When a pole of our breaker opens, the arc has to leave the moving fingers and enter a stack of splitter plates above them. We need the stack's front plate, which catches the arc's front end.

It stands upright in the front pair of grooves in the insulating chute. The grooves are 2.2 mm wide and 72.2 mm high. Their floors are 70 mm apart and the walls between them 64 mm. The next plate stands 7 mm behind, centre to centre.

Take the groove's centre plane and lower end as datum. With the pole open, the fingers' backs are 27 mm behind it at a height 10 mm below it. The fingers' insulating carrier reaches up to 21 mm below it.

The plate sees arcs of up to 80 kA, hot gas and otherwise indoor air. Yearly need: 12,000.

The arc should find steel close to the open fingers, and the grooves end above them. So the plate has two parts: a flat panel that fills the grooves, 69.8 × 72 × 2 mm, and a tongue below it that reaches back towards the fingers.

The tongue is 44 mm wide and passes between the chute's walls. It drops 5 mm, then bends by about 70° and runs 14 mm rearward. Its tip ends about 12 mm from the fingers' backs; without it the arc would have to bridge about 28 mm. Its lowest edge is 11 mm under the grooves, well clear of the carrier at 21.

Mild steel is magnetic, so it draws the arc towards itself, and it stands more heat than copper before it melts. At 12,000 a year a blanking tool with one bend pays. Nickel plating keeps the plate from rusting. The grooves hold it on both sides, so it needs no holes.

The part in build123d (millimetres):

```python
"""Front runner. The grooves' centre plane is y = 0 and their lower end z = 248; +y points to the rear."""

import cmath
import math
from build123d import *

def about(middle, half):
    return middle - half, middle + half


SIDES = (-1, 1)
SPLITTER_Z = (248, 320)
SPLITTER_T = 2
SPLITTER_HALF = 34.9


def uv(p):
    return (p.real, p.imag) if isinstance(p, (complex, int, float)) else tuple(p[:2])


def rect(u, v, radius=0):
    with BuildSketch(mode=Mode.PRIVATE) as sketch:
        with Locations((sum(u) / 2, sum(v) / 2)):
            Rectangle(abs(u[1] - u[0]), abs(v[1] - v[0]))
        if radius:
            fillet(sketch.vertices(), radius)
    return sketch.sketch


def outline(*corners):
    """A polygon; a corner's third number is its radius."""
    points = [uv(c) for c in corners]
    clockwise = sum(a[0] * b[1] - b[0] * a[1] for a, b in zip(points, points[1:] + points[:1])) < 0
    with BuildSketch(mode=Mode.PRIVATE) as sketch:
        Polygon(*(points[::-1] if clockwise else points), align=None)
        for corner in corners:
            if isinstance(corner, tuple) and len(corner) == 3:
                fillet(sketch.vertices().sort_by_distance((*corner[:2], 0))[0], corner[2])
    return sketch.sketch


def bent(thickness, radius, *path):
    """The section of sheet bent along this middle line, with this inside radius."""
    points = [complex(*uv(p)) for p in path]
    ways = [(b - a) / abs(b - a) for a, b in zip(points, points[1:])]
    faces = {}
    for s in SIDES:
        faces[s] = []
        for p, a, b in zip(points, [ways[0], *ways], [*ways, ways[-1]]):
            turn = cmath.phase(b / a)
            corner = uv(p + s * 1j * (a + b) / abs(a + b) * thickness / 2 / math.cos(turn / 2))
            faces[s].append((*corner, radius + thickness * (s * turn < 0)) if a != b else corner)
    return outline(*faces[-1], *faces[1][::-1])


def pad(sketch, axis, start, end, draft=0, mode=Mode.ADD, edge=0):
    """Extrudes a sketch along x (drawn in y, z), y (in x, z) or z (in x, y); draft narrows it towards the end, and edge rounds the end."""
    plane, sense = {"x": (Plane.YZ, 1), "y": (Plane.XZ, -1), "z": (Plane.XY, 1)}[axis]
    solid = extrude(sketch, abs(end - start), dir=(0, 0, 1), taper=draft, mode=Mode.PRIVATE)
    if edge:
        solid = Part([s.fillet(edge, s.edges().group_by(Axis.Z)[-1]) for s in solid.solids()])
    if sense * (end - start) < 0:
        solid = solid.mirror(Plane.XY)
    add([plane.offset(sense * start).location * s for s in solid.solids()], mode=mode)


with BuildPart() as runner:
    pad(rect(about(0, SPLITTER_HALF), SPLITTER_Z, 1), "y", *about(0, SPLITTER_T / 2))
    pad(bent(SPLITTER_T, SPLITTER_T, (0, SPLITTER_Z[0]), (0, 243), (14, 238)), "x", -22, 22)

result = runner.part
```
